A 3 mm fibre cable enters a small metal plug housing. This part passes the cable's loads to the housing, so that the glass fibres inside feel none of them.

- Cable: jacket Ø3, aramid yarn, 12 loose fibres in a bundle about 1.2 wide. The fibres pass through the part and are potted in it.
- Yarn and jacket are clamped on the part's outside by a soft metal ring, 7.5 long, bore 3.8 after crimping. It ends flush with the part's cable end.
- Loads: 90 N along the cable; 20 N sideways at the part's cable end; some twist.
- Housing: two halves close round the part from below and above and can be shaped to hold it. The room is 10.8 wide and 9.8 high, centred on the cable. The housing's outer end is 6.3 mm behind the part's front face.
- Radio noise: the part should close the housing's end apart from the fibres' way.
- Length: 12 mm at most.
- 200,000 pieces a year.

A flat flange on a tube does both jobs: the flange keys into the housing against pull and twist, and the tube takes the crimp. It is a nickel-plated zinc die casting, parted through its axis. The metal flange also screens the opening, but only with the housing's help: alone it leaves 1.9 open above and below and 0.4 at each side. The housing's halves must fill the room round it, down to a slot with about 0.1 of play.

The flange is 10 x 6 and 1.5 thick. The tube is 3.8 outside, with two grooves 0.2 deep into which the ring presses the yarn. Its last 3 mm steps down to 3.0, so the slit end of the jacket fits under the same ring. Overall length is 10.6.

The bore is 1.6 at the cable end and opens at 1° a side to about 2.0 at the flange, so the core pin draws out forwards.

Sideways load is the worst case. At the first groove, 20 N x 6.6 mm on a section 3.4 outside and 1.8 inside gives about 37 MPa; the 90 N pull adds about 14. Zinc carries both easily.

The part in FreeCAD (millimetres):

```python
"""Cable anchor."""

import math

import FreeCAD as App
import Part
from FreeCAD import Vector

END_DRAFT = 1
ANCHOR_X, ANCHOR_FLANGE, ANCHOR_D, ANCHOR_BORE = 65.9, (1.5, 10, 6), 3.8, 1.6
RING_X = 69
RING_L = 7.5
GROOVES_X = (1.2, 3.2)
GROOVE = 0.2
ANCHOR_L = RING_X + RING_L - ANCHOR_X
CRIMP_SEAT = [(0, ANCHOR_D / 2), *[(x + dx, ANCHOR_D / 2 - GROOVE * (abs(dx) < 0.5)) for x in GROOVES_X for dx in (-0.6, -0.3, 0.3, 0.6)]]
SPIGOT_X = 4.5
SPIGOT_D = 3

thick, wide, high = ANCHOR_FLANGE
seat = [*CRIMP_SEAT, (SPIGOT_X, ANCHOR_D / 2), (SPIGOT_X, SPIGOT_D / 2), (RING_L, SPIGOT_D / 2)]

flange = Part.makeBox(thick, wide, high, Vector(0, -wide / 2, -high / 2))
flange = flange.makeFillet(0.8, [e for e in flange.Edges if e.BoundBox.XLength > thick / 2])

profile = [(0, ANCHOR_D / 2), (0, 0), (ANCHOR_L, 0), *[(RING_X - ANCHOR_X + x, r) for x, r in seat[::-1]]]
outline = Part.makePolygon([Vector(x, r, 0) for x, r in [*profile, profile[0]]])
shank = Part.Face(outline).revolve(Vector(0, 0, 0), Vector(1, 0, 0), 360)

# the bore widens from ANCHOR_BORE at the spigot end to the flange face
bore_mouth = ANCHOR_BORE / 2 + ANCHOR_L * math.tan(math.radians(END_DRAFT))
bore = Part.makeCone(bore_mouth, ANCHOR_BORE / 2, ANCHOR_L, Vector(0, 0, 0), Vector(1, 0, 0))

result = flange.fuse(shank).cut(bore).removeSplitter()
Part.show(result)
```
